A stovetop coffee maker's boiler holds its cup down by four hollow lugs pressed out of a 0.6 mm titanium wall, and this piece must back the wall there so that the lugs flex less. Heights are from the stove plane. The wall's inner radius is 39.4 mm; it is straight up to 74 mm, above which the finished boiler narrows to a mouth 63 mm wide, and a valve's dimple ends at about 61.4 mm. Inside, each lug is a groove of 1.6 mm section radius, centred at 39.5 mm radius and 69.8 mm height, 20° long plus round ends, climbing anticlockwise (from above) at 2.6°. A stop pip, a spherical hollow of 1.6 mm radius, is centred 29.2° clockwise of each lug's middle, at 39.3 mm radius and 65.7 mm height. Roots are rounded 2.2 mm. Each lug carries 228 N in steam at 135 °C. We need 20,000 a year.

The backing has to follow lugs and pips closely, because a gap would let the wall flex before the backing helps. I make it from 0.4 mm grade 2 titanium strip, which welds to the boiler's titanium. The strip is rolled into a plain ring, butt welded, and seam welded into the boiler along both edges while the boiler's top is still open, because the 78.8 mm ring cannot pass the finished mouth. Only then are wall and ring embossed together, so the ring takes the lugs' shape and no hollow is left behind it.

It is 12 mm high, from 62 to 74 mm. That covers the lugs and pips with their rounded roots, and stays clear of the valve's dimple.

Between the edge welds the two sheets bend side by side and share the load as the cube of their thickness. The wall keeps 0.6³ / (0.6³ + 0.4³) = 77% of its bending stress.

The part in FreeCAD (millimetres):

```python
"""Band. Lugs and pips are pressed through band and boiler together, so it backs them and leaves no hollow."""

import FreeCAD as App
import Part
from FreeCAD import Vector
from math import acos, atan, degrees, pi, sqrt

POT_R = 40
SHEET = 0.4  # cup, lower filter, band and lid
BOILER_T = 0.6
BOILER_H = 77
SHOULDER_R = 3
LUG_R, LUG_H, LUG_ARC, LUG_BLEND, PIP_H = 2.2, 1.7, 20, 1.6, 1.5
BAND_H = 12
COLLAR_T = 0.8
COLLAR_R = 43
COLLAR_Z = 55
LOCKS, LEAD, LOCK_AT = 4, 12, -96
RIB_Z, RIB_ARC, RIB_DEPTH = 11.5, 35, 1.8
RIB_R = 1.6
OVERTURN = 5
RIB_AT, LUG_AT, PIP_AT = COLLAR_R - RIB_DEPTH + RIB_R, POT_R + LUG_H - LUG_R, POT_R + PIP_H - LUG_R
RIB_SLOPE = degrees(atan(LEAD / (2 * pi * RIB_AT)))
CONTACT = LUG_R + RIB_R + COLLAR_T  # between the centres of a rib and of what it touches
LUG_Z = COLLAR_Z + RIB_Z + sqrt(CONTACT**2 - (RIB_AT - LUG_AT) ** 2)
LUG_TURN = (RIB_ARC - LUG_ARC) / 2 - OVERTURN  # at the stop, the whole lug is still on the rib
PIP_TURN = -RIB_ARC / 2 - OVERTURN - degrees(acos((RIB_AT**2 + PIP_AT**2 - CONTACT**2) / (2 * RIB_AT * PIP_AT)))
BAND_Z = BOILER_H - SHOULDER_R - BAND_H

O = Vector(0, 0, 0)
X, Y, Z = Vector(1, 0, 0), Vector(0, 1, 0), Vector(0, 0, 1)


def bead(at, radius, arc):
    """A rib along a circle, centred on +x and round at both ends."""
    part = Part.makeTorus(at, radius, O, Z, -180, 180, arc).rotated(O, Z, -arc / 2)
    # half a ball on the +y side, with its poles along x
    half = Part.makeSphere(radius, O, Z, -90, 90, 180).rotated(O, Y, 90)
    ends = []
    for side in (-1, 1):
        end = half.rotated(O, X, 90 * (1 - side)).translated(Vector(at, 0, 0))
        ends.append(end.rotated(O, Z, side * arc / 2))
    return part.fuse(ends)


def on_thread(part, z, start):
    parts = []
    for n in range(LOCKS):
        turn = App.Placement(Vector(0, 0, z), App.Rotation(Z, start + n * 360 / LOCKS))
        slope = App.Placement(O, App.Rotation(X, RIB_SLOPE))
        placed = part.copy()
        placed.Placement = turn * slope * part.Placement
        parts.append(placed)
    return parts


def embossed(wall):
    """All that lies this far under the boiler's side, at the band's height: lugs and stop pips stand out."""
    side = Part.makeCylinder(POT_R - wall, BAND_H, Vector(0, 0, BAND_Z)).rotated(O, Z, LOCK_AT + 180 / LOCKS)
    lug = bead(LUG_AT, LUG_R - wall, LUG_ARC).rotated(O, Z, LUG_TURN)
    # the pip's seam faces the axis
    pip = Part.makeSphere(LUG_R - wall).translated(Vector(-PIP_AT, 0, 0)).rotated(O, Z, 180 + PIP_TURN)
    side = side.fuse(on_thread(lug, LUG_Z, LOCK_AT) + on_thread(pip, COLLAR_Z + RIB_Z, LOCK_AT))
    # the edges along which pressings leave the wall
    edges = [
        edge
        for face in side.Faces
        if isinstance(face.Surface, Part.Cylinder)
        for edge in face.Edges
        if not isinstance(edge.Curve, (Part.Circle, Part.Line))
    ]
    return side.makeFillet(LUG_BLEND + wall, edges)


result = embossed(BOILER_T).cut(embossed(BOILER_T + SHEET))
Part.show(result)
```
